Design the end closure for a thruster's electronics housing, a tube of 70 outside and 50.05 bore. It sees sea water at 0.3 MPa. Heights count from the tube's end face.

- Four M4 screws at radius 30, at 50, 130, 225 and 315 degrees, run down through the tube's wall into threads that begin 64 below the face and are 13 deep.
- One 7 mm cable enters by a bought penetrator: M12 × 1.5, shank 14, hexagon 19 across flats and 5 high, with a face O-ring in a groove 17 across. Its round body, 12 across, stands 9 high in all.
- A zinc button, 16 across, needs an M4 thread and bare metal.
- A guard strap 16 wide crosses over the middle from 0 to 180 degrees, with its underside at 21, and bends down to the tube's sides with an inner radius of 16. Penetrator and zinc go on either side of it.

The crew opens it for repairs. We build twenty a year.

The closure is a turned plug of 6061-T6, anodised: a 15 mm disc over a 12 mm spigot. The zinc's seat and thread, and the disc's face that meets the tube, are masked and stay bare, since the zinc protects only what it touches metal to metal. The spigot is 49.95 across, with a groove for a 2.5 mm O-ring squeezed by 19 %. Outside pressure pushes the lid home with 0.3 × π/4 × 50² = 590 N, so the screws only keep it in place.

With the disc at 15, the penetrator's hexagon reaches 20 and clears the strap by 1. The penetrator sits 15 off the axis, so its body, which reaches 24, passes the strap's edge with 15 − 6 − 8 = 1 to spare. Its groove then ends at radius 23.5, inside the flat top, which reaches 25 before the rim rounds off. Its thread is 17 deep for the 14 mm shank. The zinc sits 17 off on the other side.

The screw heads are sunk to a seat 6 above the face. An M4 × 80 then has 80 − 6 − 64 = 10 mm of thread in the housing.

CAD program (CadQuery, mm):

```python
"""Can lid."""

import math
import cadquery as cq

CLEAR = {3: 3.4, 4: 4.5, 5: 5.5, 6: 6.6, 8: 9}  # clearance holes, ISO 273
PITCH = {3: 0.5, 4: 0.7, 5: 0.8, 6: 1, 8: 1.25, 12: 1.5, 16: 1.5}  # M12 and M16 are the fine threads of the ports
POINT = 0.3  # height of a drill's point over its diameter
EDGE = 0.5  # edge break and lead-in
PORT_D = 12
PORT_TAP = 17
BUTTON_TAP = 7.2
BUTTON_DRILL = 8.4
LID_ANODE_R = 17
CAN_D = 70
LID_T = 15
LID_ROUND = 10
SPIGOT_D = 49.95
SPIGOT_L = 12
GROOVE_D = 46
GROOVE_W = 3.3
GROOVE_AT = 4.5
SCREW_R = 30
LID_SEAT = 6
LID_SINK_D = 7.5
STACK_SPOTS = [(SCREW_R * math.cos(math.radians(a)), SCREW_R * math.sin(math.radians(a))) for a in (50, 130, 225, 315)]  # the long screws, whose uneven pitch lets the lid go on one way only
GLAND_R = 15


def tapped_hole(d, thread, drill):
    """What tap and drill take out below z = 0."""
    core = (d - PITCH[d]) / 2
    return (
        cq.Workplane("XZ")
        .polyline([(0, 0), (0, -drill - 2 * core * POINT), (core, -drill), (core, -thread), (d / 2, -thread), (d / 2, 0)])
        .close()
        .revolve(360, (0, 0, 0), (0, 1, 0))
    )


def spigot_outline(z, way):
    """Radius and height round a sealing spigot, from its root at z to its end."""
    r, g = SPIGOT_D / 2, GROOVE_D / 2
    return [(a, z + way * b) for a, b in [(r, 0), (r, GROOVE_AT), (g, GROOVE_AT), (g, GROOVE_AT + GROOVE_W), (r, GROOVE_AT + GROOVE_W), (r, SPIGOT_L - EDGE), (r - EDGE, SPIGOT_L)]]


hole = tapped_hole(4, BUTTON_TAP, BUTTON_DRILL)
lid = (
    cq.Workplane("XZ")
    .polyline([(0, -SPIGOT_L), *spigot_outline(0, -1)[::-1], (CAN_D / 2, 0), (CAN_D / 2, LID_T), (0, LID_T)])
    .close()
    .revolve(360, (0, 0, 0), (0, 1, 0))
    .faces(">Z")
    .edges()
    .fillet(LID_ROUND)
    .faces(">Z")
    .workplane(origin=(0, 0, LID_T))
    .pushPoints(STACK_SPOTS)
    .cboreHole(CLEAR[4], LID_SINK_D, LID_T - LID_SEAT)
    .pushPoints([(0, -GLAND_R)])
    .cboreHole(PORT_D - PITCH[PORT_D], PORT_D, PORT_TAP)
    .cut(hole.translate((0, LID_ANODE_R, LID_T)))
)

result = lid
```
